Feet must be kept away from a robot's drive wheel by a removable panel low on each side, 20 panels a year. With x rearward from the wheel axle and heights from the floor, two steel ribs at x -200 and 125 offer upright faces 289 mm from the centre line, each with an M4 thread at 215 mm, and the wheel's outer face is 268 mm from the centre line. A foam bumper overhangs from 225 mm upward, the curved front skirt ends at x -252, the tail ends at x 160, and the robot crosses sills 15 mm high. A flat stainless stiffener, 16 mm wide and 3 mm thick, is welded along the panel's inner face at 58 mm and hooks onto a peg on each rib. The panel slides 10 mm rearward to unhook before it lifts off, its front and lower edges get a rubber trim that adds 4 mm, and it meets boots, wet cloths and detergent.

Nothing here needs a bend, so the panel is a flat sheet of 304, 1.2 mm thick, laser-cut and polished. Paint would chip where boots strike it.

It runs from x -243 to 160, so its rear edge is flush with the tail. In front, 9 mm remains to the front skirt, and 5 mm once the trim is on. It is 179 mm high. The upper edge, at 223 mm, stops 2 mm under the bumper. The lower edge is at 44 mm, or 40 with its trim, which clears a sill by 25 mm and still covers most of the wheel.

On the ribs, the panel's inner face is 21 mm outside the wheel. The stiffener takes 16 mm of that and leaves 5, but on its pegs it keeps the lower part of the panel off the wheel when a boot strikes. Two 4.5 mm holes at 215 mm take the screws. They lie just below the overhanging bumper, out of sight but within reach of a key.

The sheet is too long for the shop's tumbler, so its edges are broken by 0.2 mm at the bench.

The model, in build123d:

```python
"""Side skirt, drawn lying flat: x rearward from the wheel axle, y up from the floor, z through the sheet."""

from build123d import *

SKIN = 1.2
EDGE_BREAK = 0.2  # brushed off the cut edges of the large sheets that a hand meets
TAIL_X = 160
SKIRT_LOW = 44
SKIRT_TOP = 223
SKIRT_FRONT = -243
RIB_X = (-200, 125)
RIB_SCREW_Z = 215
CLEAR = {3: 3.4, 4: 4.5, 5: 5.5, 6: 6.6, 8: 9, 10: 11}


def between(x0, y0, x1, y1, r=0, mode=Mode.ADD):
    """A rectangle from corner to corner, in the sketch at hand."""
    with Locations(((x0 + x1) / 2, (y0 + y1) / 2)):
        if r:
            RectangleRounded(abs(x1 - x0), abs(y1 - y0), r, mode=mode)
        else:
            Rectangle(abs(x1 - x0), abs(y1 - y0), mode=mode)


def holes(d, *places):
    """Round holes in the sketch at hand."""
    with Locations(*places):
        Circle(d / 2, mode=Mode.SUBTRACT)


def break_edges(sheet, t, size, where=lambda point: True):
    """Chamfers the outline and the openings of the sheet at hand on both sides. Round holes stay square for their screws, nuts and bushes; a size of 0 leaves the piece as the laser cuts it."""
    if size:
        normals = {}
        for face in sheet.faces():
            for edge in face.edges():
                if not edge.is_closed and abs(edge.length - t) > 0.01 and where(edge @ 0.5):
                    normals.setdefault(edge, []).append(face.normal_at(edge @ 0.5))
        chamfer([edge for edge, pair in normals.items() if pair[0].dot(pair[-1]) < 0.5], size)


edge = EDGE_BREAK

with BuildPart() as skirt:
    with BuildSketch():
        between(SKIRT_FRONT, SKIRT_LOW, TAIL_X, SKIRT_TOP)
        holes(CLEAR[4], *[(x, RIB_SCREW_Z) for x in RIB_X])  # under the bumper
    extrude(amount=SKIN)
    break_edges(skirt, SKIN, edge)

result = skirt.part
```
